Behind a small boat's bow a flush hand hole is sealed by a sponge gasket, and this part holds that gasket up from below. It fixes to the underside of a 14 mm rim whose opening is 163 mm long, 226 wide at its after end and 183 forward; the gasket stands just inside that opening, 17 mm wide and 19 thick, and is pressed to 14 by the lid. M5 screws come down into through threads in the rim, 13.5 mm outside its opening, and end short of its underside. A hand with a key must pass, sea water must not, and six are needed a year.

A flat ring is enough, routed from 8 mm phenolic laminate and bonded under the rim. A laser would char the edges at this thickness.

Its outside is 218 mm long and tapers from 289 to 231 mm wide, which laps the rim by about 27 mm. That lap does two things: it carries the push of the squeezed gasket, and it covers the lower ends of the screw threads, so water that creeps down a screw stops at the glue.

Its opening is 128 mm long and 186 to 152 mm wide. That edge is flush with the gasket's inner edge, so the sponge is supported over its full width and no more of the hand hole is lost. Corners have a 20 mm radius. The screws end above it, so it needs no holes.

CAD program (build123d, mm):

```python
"""Bow ledge. x runs forward, and the ring's after edge lies at x = 745; z runs up, and the rim is glued on top, at z = 8."""

import math
from build123d import *

DECK = 2155
SKIN = 8
BOND = 0.1  # glue line
FORE_KNEE, FORE_SLOPE = 4420, 11
UNDER_DECK = DECK - SKIN
FOREDECK_AT = Pos(FORE_KNEE, 0, UNDER_DECK) * Rot(0, FORE_SLOPE, 0)
FLUSH_COAMING = 14
LEDGE_T = 8
SUNK = Pos(0, 0, -2 * BOND - FLUSH_COAMING - LEDGE_T)
BOW_HATCH = (FOREDECK_AT * SUNK, 740, 968, 150, 120, SKIN, FLUSH_COAMING, 5, 3, 1)  # a hand hole, to reach the nose's screws
HATCH_CORNER = 20
COAMING_SET_IN = 5
OPENING_SET_IN = 50


def hatch_corners(hatch, set_in):
    _, x0, x1, half0, half1 = hatch[:5]
    slope = (half1 - half0) / (x1 - x0)
    port = [(x, half0 + slope * (x - x0) - set_in * math.hypot(1, slope)) for x in (x0 + set_in, x1 - set_in)]
    return [(x, -y) for x, y in port] + port[::-1]


def outline(points, radius=0, plane=Plane.XY):
    """A polygon with rounded corners."""
    turn = sum(a[0] * b[1] - a[1] * b[0] for a, b in zip(points, [*points[1:], points[0]]))
    with BuildSketch(plane) as sketch:
        Polygon(*(points if turn > 0 else points[::-1]), align=None)
        if radius:
            fillet(sketch.vertices(), radius)
    return sketch.sketch


def hatch_sketch(hatch, set_in):
    return outline(hatch_corners(hatch, set_in), HATCH_CORNER)


hatch = BOW_HATCH

with BuildPart() as ring:
    extrude(hatch_sketch(hatch, COAMING_SET_IN), LEDGE_T)
    extrude(hatch_sketch(hatch, OPENING_SET_IN), LEDGE_T, mode=Mode.SUBTRACT)

result = ring.part
```
